- Control surface along the rear of a small drone's right wing, for roll and pitch; 300 a year.
- Datum: inner end of the hinge line, on the wing's top face. x runs inboard along the hinge, y aft, z up, so the part lies at negative x.
- The wing's rear edge is at y = -0.4, upright and 3.2 mm thick. Hinge tape 12 mm wide lies on top, centred on y = 0.
- A boom crosses the hinge line at x = 0.2 and a tip plate at x = -294.5. Both stand 21.3° off square and run inboard going aft. Keep at least 1 mm clear of each.
- A control horn sits on top with two pegs, 2.5 mm diameter and 2.4 mm long, at (-43, 8) and (-50, 8).
- Travel ±20°.
- Air pressure up to 1,450 Pa at 175 km/h. The drive holds 0.07 N·m at the hinge, 0.2 N·m briefly.
- Outdoors in dry weather, landing in grass.

A strip 291 mm long and only 3.2 mm thick has to resist twist from one horn near its inner end, so I use wood rather than foam. Cedar routs cleanly and the piece weighs about 5 g.

The chord, square to the hinge, grows from 14.7 mm inboard to 24.4 mm at the tip, where area gives most roll. Full pressure over all of it makes 0.085 N·m, a little more than the drive can hold for long but well within its short peak.

The front edge starts 0.4 mm behind the hinge line. Below a 0.5 mm land it is bevelled 30°, so it clears the wing at 20° down. The underside tapers over the last 13 mm to a 1 mm trailing edge. At the horn the wood is still about 2.5 mm thick, so the 2.4 mm pegs end about flush in their 2.7 mm holes. The ends follow the boom and tip plate with a gap of 1.5 mm at the hinge.

CAD program (CadQuery, mm):

```python
"""Right elevon."""

import math
import cadquery as cq

SPAN = 710
BOARD = 5  # white foam board of booms, fins, tip plates and elevator
ROOT_X = 70.5  # side of the centre body, inner face of a boom
WING_X = ROOT_X + BOARD
TIP_X = SPAN / 2 - BOARD
CHORD_Z = 35
WING_ROOT = (-2, 172, 188, 11.2, 7)
WING_TIP = (-9, 65, 93, 3.6, 1.5)
EDGE_T = 3.2  # wing at the hinge, and the elevon
HINGE_Z = CHORD_Z + EDGE_T / 2
HINGE_GAP, HINGE_BEVEL, HINGE_LAND, END_GAP = 0.8, 30, 0.5, 1.5
ELEVON_TAPER, ELEVON_TE = 13, 1  # width of the taper underneath, and thickness left
SWEEP = math.degrees(math.atan2(WING_ROOT[1] - WING_TIP[1], TIP_X - WING_X))
ARM_T = 2
WING_SERVO = (121, 61, 33.5)
BALL_OFF = 3.5
ROD_X = WING_SERVO[0] + ARM_T + BALL_OFF
HORN_T, HORN_BASE, HORN_PEG = 2.4, (13, 12.5, 1.5), 2.5
SIDES = (1, -1)


HINGE = (
    cq.Location((WING_X, WING_ROOT[1], HINGE_Z))
    * cq.Location((0, 0, 0), (0, 0, 1), -SWEEP)
    * cq.Location((0, HINGE_GAP / 2, 0))
)


def from_hinge(x, y):
    """The point (x, y) of the left wing's plan, in the hinge's frame."""
    return (HINGE.inverse * cq.Location((x, y, HINGE_Z))).toTuple()[0][:2]


def hinge_y(x):
    return WING_ROOT[1] - (x - WING_X) * math.tan(math.radians(SWEEP)) + HINGE_GAP / 2 / math.cos(math.radians(SWEEP))


def elevon_corners():
    x0, x1, behind = WING_X + END_GAP, TIP_X - END_GAP, HINGE_GAP / 2 / math.cos(math.radians(SWEEP))
    return [from_hinge(*p) for p in ((x0, hinge_y(x0) + behind), (x1, hinge_y(x1) + behind), (x1 - 1, WING_TIP[2]), (x0, WING_ROOT[2]))]


HORN_X = ROD_X - BALL_OFF - HORN_T / 2  # middle of a wing horn's blade
HORN_AT = from_hinge(HORN_X, hinge_y(HORN_X))[0]


def horn_pegs(skew):
    """The two pegs of a horn, from the place where its blade crosses the hinge."""
    u = -math.tan(math.radians(skew)) * (1.5 + HORN_BASE[1] / 2)
    return [(u + side * 3.5, 8) for side in SIDES]


def hinge_bevel(x0, x1, thickness):
    """The wedge that comes off the lower front edge of a control surface."""
    return (
        cq.Workplane("YZ", origin=(x0, 0, 0))
        .polyline([
            (HINGE_GAP / 2, -HINGE_LAND),
            (HINGE_GAP / 2 - 1, -thickness - 1),
            (HINGE_GAP / 2 + (thickness + 1 - HINGE_LAND) * math.tan(math.radians(HINGE_BEVEL)), -thickness - 1),
        ])
        .close()
        .extrude(x1 - x0)
    )


def trailing_taper(a, b):
    """The wedge that comes off underneath, along the trailing edge from a to b."""
    dx, dy = b[0] - a[0], b[1] - a[1]
    drop = EDGE_T - ELEVON_TE
    return (
        cq.Workplane(cq.Plane(origin=(*a, -ELEVON_TE), xDir=(-dy, dx, 0), normal=(dx, dy, 0)))
        .workplane(offset=-20)
        .polyline([(ELEVON_TAPER, drop), (-2 * ELEVON_TAPER, -2 * drop), (ELEVON_TAPER, -2 * drop)])
        .close()
        .extrude(340)
    )


def make_left_elevon():
    corners = elevon_corners()
    return (
        cq.Workplane("XY")
        .polyline(corners)
        .close()
        .extrude(-EDGE_T)
        .cut(hinge_bevel(-20, 320, EDGE_T))
        .cut(trailing_taper(corners[3], corners[2]))
        .pushPoints([(HORN_AT + u, v) for u, v in horn_pegs(SWEEP)])
        .circle(HORN_PEG / 2 + 0.1)
        .cutThruAll()
    )


part = make_left_elevon()

result = part.mirror("YZ")
```
